A long upright handle on a lifting tool needs steadying about a third of the way down by a brace. Two clamp halves grip the handle; this is the threaded half.

- Handle: a painted steel tube, 30 mm across. It must not be drilled or dented.
- Datum: the tube's axis, and the plane through it that parts the two halves.
- Two M5 screws come square through the other half, at −25 and +22 from the axis. They end 16 and 20 mm past the plane. The one at −25 also holds the brace.
- The other half's flat face stops 1 mm short of the plane.
- The operator pushes the handle with up to 50 N, in any direction.
- Hands slide past it all day.
- 80 a year, two per machine.

To grip without marking the paint, the seat should match the tube and the halves must never meet. The block is 60 × 20 × 19 mm, with a seat of 15 mm radius. Its flat face also stops 1 mm short of the parting plane, so a 2 mm slit remains and the screws always pinch the tube.

The threads go right through the 19 mm. The screws engage by 15 and 19 mm, three diameters or more, which suits threads in aluminium, and neither stands out where a hand passes. Between thread and seat there are 7.5 mm of metal on the brace's side and 4.5 on the other.

6061-T6 flat bar is sawn to length, the seat is milled and the edges are rounded. It is softer than the steel tube, light on a tool that is moved by hand, and anodised.

Sharp edges would cut a hand that slides past, so every outside edge has a 2 mm radius, which still leaves 1.5 mm of flat beside the nearer thread. The rims of the seat are rounded by 0.5 mm, so that they don't score the paint.

CAD program (CadQuery, mm):

```python
"""Clamp body."""

import cadquery as cq

HANDLE_D = 30
CLAMP_H = 20
CLAMP_W = 40
CLAMP_SLIT = 2
CLAMP_BOLTS = (-25, 22)
EDGE_R = 2  # outside edges, for the hands that slide past
RIM_R = 0.5  # rims of the seat, for the handle's paint

CLAMP_ENDS = (CLAMP_BOLTS[0] - 7, CLAMP_BOLTS[1] + 6)
CLAMP_T, CLAMP_SPOTS = (CLAMP_W - CLAMP_SLIT) / 2, [(x, 0) for x in CLAMP_BOLTS]
holes = cq.Workplane("XZ").pushPoints(CLAMP_SPOTS).circle(5 / 2).extrude(-CLAMP_W / 2)

half = (
    cq.Workplane("XY", origin=(CLAMP_ENDS[0], CLAMP_SLIT / 2, 0))
    .box(CLAMP_ENDS[1] - CLAMP_ENDS[0], CLAMP_T, CLAMP_H, centered=(False, False, True))
    .edges()
    .fillet(EDGE_R)
    .cut(cq.Workplane("XY").circle(HANDLE_D / 2).extrude(CLAMP_H, both=True))
)
seat = half.faces("%CYLINDER").sort(lambda f: f.Area())[-1]  # far larger than any rounded edge
half = seat.edges().fillet(RIM_R)

result = half.cut(holes)
```
